Behind the foot of a factory robot, a 4 mm steel connector plate closes a cast-iron box of cables. Something must seal the joint against spray and oil mist.

- The plate is 330 wide and 278 high.
- The box's opening is 286 by 236 with 14 mm corners, on the same centre. Its rim is milled flat.
- Eight M6 screws: from the opening's centre, at 153 left and right at heights of −128, −1 and +128, and on the centre line at −128 and +128.
- The plate comes off for service and goes back on the same seal.
- No pressure; up to 40 °C.
- 1,500 a year.

A flat joint that is reopened suits a loose flat gasket better than a bead of sealant, which would have to be scraped off each time. NBR stands the oil mist.

It is 1.5 mm thick. That takes up small waves in the 4 mm plate, whose screws are up to 153 mm apart, without letting it bow much as they are tightened.

The outline follows the plate and the window follows the opening, so the whole rim seals, 22 mm wide at the sides and 21 at top and bottom. The screws pass through 6.6 mm holes, which also hold the gasket in place during fitting. A steel-rule die cuts outline, window and holes from sheet in one stroke.

The part in build123d (millimetres):

```python
"""Connector gasket. y is up, from the underside of the box; the opening's centre is at x = 0, y = 142."""

import math
from build123d import *

X = Vector(1, 0, 0)
Y = Vector(0, 1, 0)
Z = Vector(0, 0, 1)
CUT = Mode.SUBTRACT
CLEAR = {3: 3.4, 4: 4.5, 5: 5.5, 6: 6.6, 8: 9, 10: 11, 12: 13.5, 16: 17.5, 24: 26}  # ISO 273


def across(way):
    return Y if abs(way.X) > 0.9 else X


BOX_W = 330
BOX_H = 282
BOX_BACK = -392
BOX_RIM = 22
LID_SCREWS = [Vector(x, BOX_BACK, z) for x in (-153, 0, 153) for z in (14, BOX_H / 2, BOX_H - 12) if x or z != BOX_H / 2]
GASKET_T = 1.5


def plane(at, way):
    return Plane(Vector(at), x_dir=across(way), z_dir=way)


def outline(points):
    """A closed face through (u, v) or (u, v, corner radius)."""
    corners = []
    for k, point in enumerate(points):
        before, here, after = (Vector(*points[(k + i) % len(points)][:2]) for i in (-1, 0, 1))
        if len(point) == 2:
            corners.append([here])
            continue
        a, b = (before - here).normalized(), (after - here).normalized()
        half = math.acos(a.dot(b)) / 2
        reach = point[2] / math.tan(half)
        corners.append([here + a * reach, here + (a + b).normalized() * (point[2] / math.sin(half) - point[2]), here + b * reach])
    edges = []
    for corner, following in zip(corners, corners[1:] + corners[:1]):
        if len(corner) == 3:
            edges.append(Edge.make_three_point_arc(*corner))
        edges.append(Edge.make_line(corner[-1], following[0]))
    return Face(Wire(edges))


def oblong(length, width, radius, u=0, v=0):
    return outline([(u + a * length / 2, v + b * width / 2, radius) for a, b in ((-1, -1), (1, -1), (1, 1), (-1, 1))])


def disc(d, u=0, v=0):
    return Face(Wire.make_circle(d / 2, Plane((u, v, 0))))


def prism(face, on, depth, mode=Mode.ADD):
    extrude(on * face, amount=depth, dir=on.z_dir, mode=mode)


def pierce(points, way, d, depth):
    extrude([plane(p, way) * disc(d) for p in points], amount=depth, dir=way, mode=CUT)


def lid_blank(thickness):
    prism(oblong(BOX_W, BOX_H - 4, 4, 0, BOX_H / 2 + 1), Plane.XY, thickness)
    pierce([(p.X, p.Z, 0) for p in LID_SCREWS], Z, CLEAR[6], thickness)


with BuildPart() as gasket:
    lid_blank(GASKET_T)
    prism(oblong(BOX_W - 2 * BOX_RIM, BOX_H - 2 * BOX_RIM - 2, 14, 0, BOX_H / 2 + 1), Plane.XY, GASKET_T, CUT)

result = gasket.part
```
